- Stiffens the belly of a drone's body and props the equipment deck above it.
- Datum: the deck's underside on the centre plane.
- Deck: 4 mm thick, with two slots 20.2 x 4.2 mm, centred 30 mm to each side.
- Body shell: its inside is about 81 mm from the centre plane at deck level and curves down to 69.5 mm below the deck at the middle.
- Keel: 9 mm thick, upright on the centre plane, from the belly to the deck. A slot 4.2 mm wide is open at its top and ends 24 mm below the deck.
- Load: up to 90 N down through the deck, from batteries in a 10 g landing.
- All joints are bonded. Dry interior.
- Yearly need: 120.

A flat rib with tabs and a lap can set the deck and keel square without a jig, so I cut it by laser from 4 mm birch plywood, which fits the 4.2 mm slots.

Its outline follows the shell with 0.15 mm to spare for glue. Two 20 mm tabs rise through the deck. A 9.2 mm slot from below reaches up to the end of the keel's own slot, so the two halve together.

That leaves 24 mm of wood over the keel. Even if the keel gave no support, 90 N in the middle of a 162 mm span makes 3,645 N mm, and 3,645 / (4 x 24² / 6) = 9.5 MPa. Birch plywood takes about 40. With that margin I can cut two 34 mm holes, 32 mm to each side, to save mass. They leave 11 mm of wood between hole and deck, the weakest place. Even if that strip alone took the bending there, 45 x (81 - 32) = 2,205 N mm, and 2,205 / (4 x 11² / 6) = 27 MPa, still below 40.

CAD program (CadQuery, mm):

```python
"""Front floor rib, drawn flat: x across the body, y up, z through the wood. The deck's underside is at y = 146.
In the functions x runs aft along the body, y across it and z up."""

import math
import cadquery as cq

POD_WALL = 1.4
PLY_DECK = 4
PLY_THICK = 9
TAB_PLAY = 0.1  # each side of a tab in its slot
POD = [(-655, 0, 178, 178, 1, 1), (-646, 22, 157, 204, 1, 1), (-610, 45, 126, 239, 1, 1), (-560, 63, 100, 267, 0.92, 1),
       (-495, 77, 83, 298, 0.88, 0.95), (-420, 85, 75, 322, 0.9, 0.82), (-350, 88, 75, 329, 0.88, 0.7), (-280, 88, 77, 319, 0.7, 0.6),
       (-210, 88, 80, 304, 0.48, 0.55), (-140, 88, 81, 298, 0.36, 0.55), (-40, 88, 81, 298, 0.36, 0.55), (10, 88, 81, 301, 0.36, 0.55),
       (140, 88, 81, 301, 0.36, 0.55), (200, 86, 84, 299, 0.38, 0.55), (265, 80, 92, 294, 0.45, 0.6)]
POD_DRAFT = 2
FLOOR_RIB_X = -410
DECK_Z = 150
FRAME_GAP = 0.15
UNDER_TO_ON_DECK = (DECK_Z - PLY_DECK, DECK_Z)
KEEL_LAPS = (122, 100)
FRAME_TABS = {"nose": (44, 56), "bay": (74, 82), "floor": (20, 40)}


def sin(degrees):
    return math.sin(math.radians(degrees))


def cos(degrees):
    return math.cos(math.radians(degrees))


def tan(degrees):
    return math.tan(math.radians(degrees))


def middle(pair):
    return (pair[0] + pair[1]) / 2


def around(centre, width):
    return centre - width / 2, centre + width / 2


def eased(span, play=TAB_PLAY):
    return span[0] - play, span[1] + play


def both_sides(span):
    return span, (-span[1], -span[0])


def rectangle(x, y):
    """A rectangle between two values of x and two of y, ready to extrude."""
    return cq.Workplane("XY").center(middle(x), middle(y)).rect(x[1] - x[0], y[1] - y[0])


def interval(run, s):
    """The index of the interval of run that holds s."""
    return min(sum(r <= s for r in run), len(run) - 1) - 1


def pod_row(x):
    """The row at x, on curves through the given rows that never overshoot them."""
    run = [math.sqrt(r[0] - POD[0][0]) for r in POD]
    rates = [[(v - u) / (t - s) for u, v in zip(a, b)] for a, b, s, t in zip(POD, POD[1:], run, run[1:])]
    slopes = [rates[0], *([2 * p * q / (p + q) if p * q > 0 else 0 for p, q in zip(a, b)] for a, b in zip(rates, rates[1:])), rates[-1]]
    s = math.sqrt(x - POD[0][0])
    k = interval(run, s)
    h = run[k + 1] - run[k]
    t = (s - run[k]) / h
    return [(1 + 2 * t) * (1 - t) ** 2 * a + t * (1 - t) ** 2 * h * p + t * t * (3 - 2 * t) * b + t * t * (t - 1) * h * q
            for a, b, p, q in zip(POD[k], POD[k + 1], slopes[k], slopes[k + 1])][1:]


def pod_points(x, count):
    """Evenly spaced points on the right half of the section at x, from the top down."""
    w, belly, top, upper, lower = pod_row(x)
    h, turns = (top - belly) / 2, [1.5 * k for k in range(61)]
    fine = [(0, h), *((w - upper * w * (1 - sin(t)), h - upper * h * (1 - cos(t))) for t in turns),
            *((w - lower * w * (1 - cos(t)), lower * h * (1 - sin(t)) - h) for t in turns), (0, -h)]
    fine = [cq.Vector(x, y, belly + h + z * (1 - y * tan(POD_DRAFT) / h)) for y, z in fine]
    run = [0]
    for a, b in zip(fine, fine[1:]):
        run.append(run[-1] + (b - a).Length + 1e-9)
    points = []
    for k in range(count + 1):
        s = run[-1] * k / count
        i = interval(run, s)
        points.append(fine[i] + (fine[i + 1] - fine[i]) * ((s - run[i]) / (run[i + 1] - run[i])))
    return points


def pod_inside(x, inset, count=36):
    """Those points, inset square to the skin but kept in the plane at x."""
    points, ahead = pod_points(x, count), pod_points(x + 0.05, count)
    ring = [cq.Vector(x, -points[1].y, points[1].z), *points, cq.Vector(x, -points[-2].y, points[-2].z)]
    normals = [(c - a).cross(q - p).normalized() for a, p, c, q in zip(ring, points, ring[2:], ahead)]
    normals = [cq.Vector(0, n.y, n.z) * (1 / (n.y ** 2 + n.z ** 2)) for n in normals]
    return [p + n * inset for p, n in zip(points, normals)]


def pod_side(points, hand):
    step, fall = (points[1] - points[0]).Length, tan(POD_DRAFT)
    return cq.Edge.makeSpline([cq.Vector(hand * p.y, p.z, 0) for p in points],
                              tangents=[cq.Vector(hand, -fall, 0) * step, cq.Vector(-hand, -fall, 0) * step],
                              parameters=list(range(len(points))), scale=False)


def pod_room(x, gap):
    """The room inside the pod at x, as a face in (y, z)."""
    points = pod_inside(x, POD_WALL + gap)
    return cq.Face.makeFromWires(cq.Wire.assembleEdges([pod_side(points, hand) for hand in (1, -1)]))


def pod_frame(x, thickness, z, tabs, gap=FRAME_GAP):
    """A frame between two heights, cut to the narrower of its two faces. Tabs are spans of y on both sides, which enter the deck."""
    room = min(pod_room(x, gap), pod_room(x + thickness, gap), key=lambda face: face.Area())
    frame = cq.Workplane(obj=cq.Solid.extrudeLinear(room, cq.Vector(0, 0, thickness)))
    frame = frame.intersect(rectangle((-100, 100), z).extrude(thickness))
    for y in both_sides(tabs):
        frame = frame.union(rectangle(y, UNDER_TO_ON_DECK).extrude(thickness))
    return frame


KEEL_SLOT = eased(around(0, PLY_THICK))

result = (
    pod_frame(FLOOR_RIB_X, PLY_DECK, (0, DECK_Z - PLY_DECK), FRAME_TABS["floor"])
    .cut(rectangle(KEEL_SLOT, (0, KEEL_LAPS[0])).extrude(PLY_DECK))
    .cut(cq.Workplane("XY").pushPoints([(y, 118) for y in (-32, 32)]).circle(34 / 2).extrude(PLY_DECK))
)
```
